A moulding pin leaves a hole in the wall of a mister's ABS valve housing, and this piece closes it for good. Take the floor of the hole's counterbore as zero, inward positive. The counterbore is 4.5 mm across and opens outward. The hole is 2.5 mm across at zero, narrows by 0.6° a side, and breaks into a water chamber at 1.2 mm. Inside the chamber the next piece stands at 3.8 mm. Outside, stay within 1.2 mm of zero, since the housing passes through a bottle's neck. Water pushes outward at 0.3 MPa, with 0.5 MPa as proof. It is fitted by hand and never removed. Quantity: 200,000 a year.

The load is small: 0.5 MPa on a 2.5 mm hole is 2.5 N. Sealing matters more, so I use ABS, which solvent cement joins to the housing.

A 4.4 mm head, 0.9 mm thick, sits in the counterbore. It sets the depth by hand and adds bonded area round the short hole. The shank is 2.4 mm across, with the hole's own taper and 0.1 mm of play for cement. It is 3.2 mm long, so its 0.4 mm lead-in lies beyond the wall and the wall's whole length is bonded. It stops 0.6 mm short of the piece inside.

An open-and-shut mould parts under the head. The gate feeds a dimple in the head's outer face, 2 mm across and 0.5 mm deep, so its stub doesn't stand proud.

The part in CadQuery (millimetres):

```python
"""Plug."""

from math import radians, tan
import cadquery as cq

DRAFT_ANGLE = 0.6
DRAFT = tan(radians(DRAFT_ANGLE))
EDGE = 0.4  # lead-ins and broken edges
PLUG_D = 2.4
PLUG_L = 3.2
PLUG_HEAD_D = 4.4
PLUG_HEAD_T = 0.9
DIMPLE_D, DIMPLE = 2, 0.5  # sinks the gate's vestige in the plug's head


def revolved(*points):
    """Revolves (radius, height) points, closed to the axis at both ends, about Z."""
    outline = [(0, points[0][1]), *points, (0, points[-1][1])]
    return cq.Workplane("XZ").polyline(outline).close().revolve(360, (0, 0), (0, 1))


def wall(d, start, end):
    """The two ends of a drafted round wall, d across at start, that narrows toward end."""
    return [(d / 2, start), (d / 2 - DRAFT * abs(end - start), end)]


plug = revolved(
    *wall(PLUG_HEAD_D, 0, -PLUG_HEAD_T)[::-1],
    *wall(PLUG_D, 0, PLUG_L - EDGE),
    (PLUG_D / 2 - EDGE, PLUG_L),
)
plug = plug.cut(revolved((DIMPLE_D / 2, -PLUG_HEAD_T), (DIMPLE_D / 2 - DIMPLE, DIMPLE - PLUG_HEAD_T)))

result = plug
```
